Each end of a drone's front frame is an open cast tray full of cable slack, and this part closes it against spray and dust. Take the inner of two tapped M4 bosses as the datum, with x outboard and y rearward; the other boss is at (72, -24), and both are flush with the rim. The rim's outer edge runs at y = 11.5 out to x = 40, then slants to (99, -17) and runs forward to (98, -56); in front it runs at y = -85 out to x = 14, then slants to (59, -110). A deck plate on the same rim ends at x = -26. The ear of a folding arm dips through the rim's plane, its inner edge running from (49, -105) to (84, -41). The tray may get wet inside: its cables are sheathed, and its floor has a 6 mm drain at (-20, 3). A brace as high as the rim runs from the hinge to the rear wall at x = 15 and shuts off the tray's outer rear corner, which has no drain and no cables. The lid carries no load beyond handling. The two ends are mirror images, and 40,000 lids are needed a year.

The lid only has to keep most of the spray and dirt off sheathed cables, so flat sheet without a gasket will do. I use 1.5 mm 5052, which resists fertiliser and is stiff enough over a span of about 120 mm. At 40,000 a year a compound die pierces and blanks it in one stroke.

A flat lid without countersinks can be turned over, so one blank serves both mirrored ends. The outline stays about 0.1 mm inside the rim's top edge, so nothing overhangs to catch a sleeve. Toward the deck plate I leave 1 mm. The corner at the hinge is cut away 3 mm clear of the ear's inner edge, because the ear passes through the lid's level there. Some water gets in through these two gaps. Most of it leaves by the tray's drain, but what runs in past the ear's tip, behind the brace, stays there: the frame must get a second 6 mm drain in that corner, at (38, 3).

Two 4.5 mm holes take M4 button screws. The blank is small enough to tumble, which breaks its edges, and it is then anodised.

The part in CadQuery (millimetres):

```python
"""Front lid, for the left end. The origin lies on the drone's centreline: the brief's datum, the inner boss, is at (150, -282), and the rim is at z = 0."""

import math
import cadquery as cq

BEAM_X = 165
BEAM_FRONT = -270
LID_T, FRONT_LID_X, FRONT_LID_SCREWS = 1.5, 125, [(150, -282), (222, -306)]
LID_GAP = 0.6
ROOT, HEADING, FOLD = (222, -370), -29, 117
PIN_Y = 36
FACE_GAP = 0.6
EAR_BACK = -12
FACE_SIDE = -26


def polar(r, angle, about=(0, 0)):
    return about[0] + r * math.cos(math.radians(angle)), about[1] + r * math.sin(math.radians(angle))


def inset(points, by):
    """An anticlockwise outline moved inward."""
    points, moved = [cq.Vector(*p) for p in points], []
    for k, here in enumerate(points):
        a, b = (here - points[k - 1]).normalized(), (points[(k + 1) % len(points)] - here).normalized()
        to = here + cq.Vector(-a.y - b.y, a.x + b.x) * (by / (1 + a.dot(b)))
        moved.append((to.x, to.y))
    return moved


# The left fold on the deck
hinge = cq.Plane(origin=(*ROOT, 0), xDir=(*polar(1, HEADING), 0), normal=(0, 0, 1))

# The frame's outline round the left fold, from the latch to the side that the folded arm lies along
beside = polar(8.7, FOLD - 90, (0, PIN_Y))
frame_end = [
    hinge.toWorldCoords(p).toTuple()[:2]
    for p in [(-52, FACE_SIDE), (-FACE_GAP, FACE_SIDE), (-FACE_GAP, PIN_Y - 7), beside, polar(40, FOLD, beside)]
]
inner_x = FRONT_LID_X - LID_GAP
plan = inset(
    [(inner_x, frame_end[0][1])] + frame_end + [(BEAM_X + 25, BEAM_FRONT), (inner_x, BEAM_FRONT)],
    LID_GAP,
)

# Closes a tray
lid = cq.Workplane("XY").polyline(plan).close().extrude(LID_T)
for (x, y), radius in [(plan[1], 6 + LID_GAP), (plan[5], 8 - LID_GAP), (plan[6], 8 - LID_GAP)]:
    lid = lid.edges(cq.selectors.NearestToPointSelector((x, y, LID_T / 2))).fillet(radius)

# Room round the root's ears
back, front = EAR_BACK - 3, 25
low, high = FACE_SIDE - 5, PIN_Y + 21
ear_radius = 15
ear_room = (
    cq.Workplane(hinge)
    .moveTo(back, low)
    .lineTo(front, low)
    .lineTo(front, high)
    .lineTo(back + ear_radius, high)
    .tangentArcPoint((back, high - ear_radius), relative=False)
    .close()
    .extrude(2 * LID_T, both=True)
)
lid = lid.cut(ear_room)

# Lid screws
result = lid.pushPoints(FRONT_LID_SCREWS).circle(4.5 / 2).cutBlind(LID_T)
```
